Floor of an electrics bay, 20 a year. Datum: axle centre, x across, y along, nose at −850; z above the ground.

- Top at z 18; underside no lower than z 12.
- Axle-box plates: inner faces x ±210, ending at y −295. Rails, outer faces x ±225, stand on it beyond.
- The floor ends at a bulkhead's face, y −225. A cross plate stands on it from y −361 to −369; the electrics bay lies behind that.
- Before the cross plate stand a spring shelf, 15 mm high, x ±129.5, y −309 to −361, with 13 mm holes through it at x ±88, y −335, and four ears, 12 mm thick, at x ±60 and ±116, from bulkhead to shelf.
- Two casters sweep a 90 mm radius about (±115, −744).
- A scanner, 84 mm square, 0.7 kg, sits at (−350, −925), turned 45°. M5 threads in its base form a 60 mm square.
- M4 screws hold electrics at y −530 (x ±29, ±171), y −610 (x −181, −19) and y −425 (x −204, −96).
- M3 spacers for a board: x −80, 0, 80 at y −380 and −470.
- Electrics weigh 2 kg. Rain gets in and must leave.

Everything here is flat, so the floor is one laser-cut sheet of S235, welded under the frame. At 4 mm it takes nearly six turns of an M4 thread, so the electrics screw straight into it. Its underside is at z 14, inside the limit.

The scanner has to see along nose and flank, so it sits on a lobe that runs out at 45° as part of the same sheet. The lobe is 96 mm wide, 6 mm more than the scanner on each side, with 15 mm corners. The scanner's M5 screws are countersunk from below. Their countersinks take 2.9 mm of the 4 and nothing hangs down.

The caster openings have a radius of 92 mm. That leaves 46 mm of sheet between them and 18 mm to each side. Two 8 mm drains at y −470 let water out of the bay, and two at y −290 serve the floor before the cross plate. These four alone would leave rain standing in the three pockets between ears, shelf and bulkhead, and in the shelf's two holes, which the floor would shut below. So each of the five has an 8 mm drain of its own: the pockets at x 0 and ±88, y −265, and the shelf's holes right under them, at x ±88, y −335. The sheet narrows to 420 mm between the axle-box plates.

The part in build123d (millimetres):

```python
"""Nose floor. Its lobe carries a scanner out on the corner, from where it sees along nose and flank"""

from math import radians, tan
from build123d import *

FLOOR_T = 4
FLOOR_TOP = 18
FLOOR_BOTTOM = FLOOR_TOP - FLOOR_T
PITCH = {3: 0.5, 4: 0.7, 5: 0.8, 6: 1, 8: 1.25, 10: 1.5, 12: 1}  # ISO metric; M12 is a fine thread
CLEARANCE = {3: 3.4, 4: 4.5, 5: 5.5, 6: 6.6, 8: 9, 10: 11}
SUNK_HEAD = 2.24  # ISO 10642, times the thread
DRILL_POINT = 140
DRAIN_D = 8
SCANNER_HOLES = 60
FRAME_X = 225
CHEEK_T = 15
BAY = FRAME_X - CHEEK_T
CHEEK_Y = 295
NOSE_END = 850
CASTER_SWEEP = 92
NOSE_CASTER = (115, -744)
DRAINS = [(s * 150, y) for s in (-1, 1) for y in (-290, -470)]  # before and behind the cross plate
DRAINS += [(0, -265), *[(s * 88, y) for s in (-1, 1) for y in (-265, -335)]]  # in the pockets between the ears, and under the spring shelf's holes
FAR_SCANNER = (-350, -925)
LOBE = 48
CASES = {"Computer": (150, 110, 50, 5), "Safety controller": (170, 90, 50, 12), "Converter": (110, 80, 40, 2), "Contactor": (72, 50, 50, 4), "Precharge unit": (60, 44, 40, 3),
         "Brake relay": (60, 44, 40, 4), "Fuse box": (60, 44, 40, 3), "Radio": (80, 40, 30, 1), "Servo drive": (130, 90, 40, 9), "Brake chopper": (96, 60, 40, 1),
         "Terminal block": (150, 30, 30, 8), "Junction box": (96, 30, 30, 6), "Branch fuses": (96, 30, 30, 6)}
EAR = 12
AXLE_UNITS = [("Servo drive", 100, -530), ("Servo drive", -100, -530), ("Terminal block", -100, -610), ("Junction box", -150, -425)]
BOARD_Y = -425
BOARD_HOLES = [(x, y) for x in (-80, 0, 80) for y in (-45, 45)]
Z = Vector(0, 0, 1)
UP = (Align.CENTER, Align.CENTER, Align.MIN)


def square_of(w, h, z=0):
    return [(sx * w / 2, sy * h / 2, z) for sx in (-1, 1) for sy in (-1, 1)]


def at_height(points, z):
    return [(p[0], p[1], z) for p in points]


def facing(point, way):
    """A place whose z points along way."""
    return Plane(point, z_dir=way).location


def spot(place, point):
    return (place * Pos(point)).position


def outline(corners):
    """A polygon; a third number rounds that corner."""
    with BuildSketch() as sketch:
        Polygon(*[c[:2] for c in corners], align=None)
        for c in corners:
            if len(c) > 2:
                fillet(sketch.vertices().sort_by_distance((c[0], c[1], 0))[0], c[2])
    return sketch.sketch


def drill(points, way, d, depth, sink=0, point=False):
    """Holes from the points along way; sink is the mouth of a 90 degree countersink, point leaves the drill's cone."""
    with Locations(*[facing(p, way) for p in points]):
        Cylinder(d / 2, depth, align=UP, mode=Mode.SUBTRACT)
        if sink:
            Cone(sink / 2, d / 2, (sink - d) / 2, align=UP, mode=Mode.SUBTRACT)
        if point:
            with Locations((0, 0, depth)):
                Cone(d / 2, 0, d / 2 / tan(radians(DRILL_POINT / 2)), align=UP, mode=Mode.SUBTRACT)


def countersink(points, way, m, depth):
    drill(points, way, CLEARANCE[m], depth, sink=SUNK_HEAD * m)


def tap_drill(m):
    return round(m - PITCH[m] + 0.01, 1)


def tap(points, way, m, depth, blind=True):
    """Tapped holes; a blind one is drilled two pitches deeper."""
    drill(points, way, m, depth)
    if blind:
        drill(points, way, tap_drill(m), depth + 2 * PITCH[m], point=True)


FAR_CORNER = Pos(*FAR_SCANNER, FLOOR_TOP) * Rot(0, 0, -45)


def pair(x, y, spacing):
    return [(x - spacing / 2, y), (x + spacing / 2, y)]


def around(x, y, points):
    return [(x + p[0], y + p[1]) for p in points]


def unit_screws(name, x, y):
    return pair(x, y, CASES[name][0] + EAR)


def scanner_screws(place):
    return [tuple(spot(place, p)) for p in square_of(SCANNER_HOLES, SCANNER_HOLES, -FLOOR_T)]


tip = [(*tuple(spot(FAR_CORNER, (s * LOBE, -LOBE)))[:2], 15) for s in (-1, 1)]
left, right = FRAME_X + tip[0][0], -NOSE_END - tip[1][1]
with BuildPart() as part:
    with BuildSketch(Plane.XY.offset(FLOOR_BOTTOM)):
        add(outline([(BAY, -FRAME_X), (-BAY, -FRAME_X), (-BAY, -CHEEK_Y), (-FRAME_X, -CHEEK_Y), (-FRAME_X, tip[0][1] - left, 10), *tip, (tip[1][0] + right, -NOSE_END),
                     (FRAME_X, -NOSE_END), (FRAME_X, -CHEEK_Y), (BAY, -CHEEK_Y)]))
        with Locations(*pair(0, NOSE_CASTER[1], 2 * NOSE_CASTER[0])):
            Circle(CASTER_SWEEP, mode=Mode.SUBTRACT)
        with Locations(*DRAINS):
            Circle(DRAIN_D / 2, mode=Mode.SUBTRACT)
    extrude(amount=FLOOR_T)
    tap(at_height([p for unit in AXLE_UNITS for p in unit_screws(*unit)], FLOOR_TOP), -Z, 4, FLOOR_T, blind=False)
    tap(at_height(around(0, BOARD_Y, BOARD_HOLES), FLOOR_TOP), -Z, 3, FLOOR_T, blind=False)
    countersink(scanner_screws(FAR_CORNER), Z, 5, FLOOR_T)

result = part.part
```
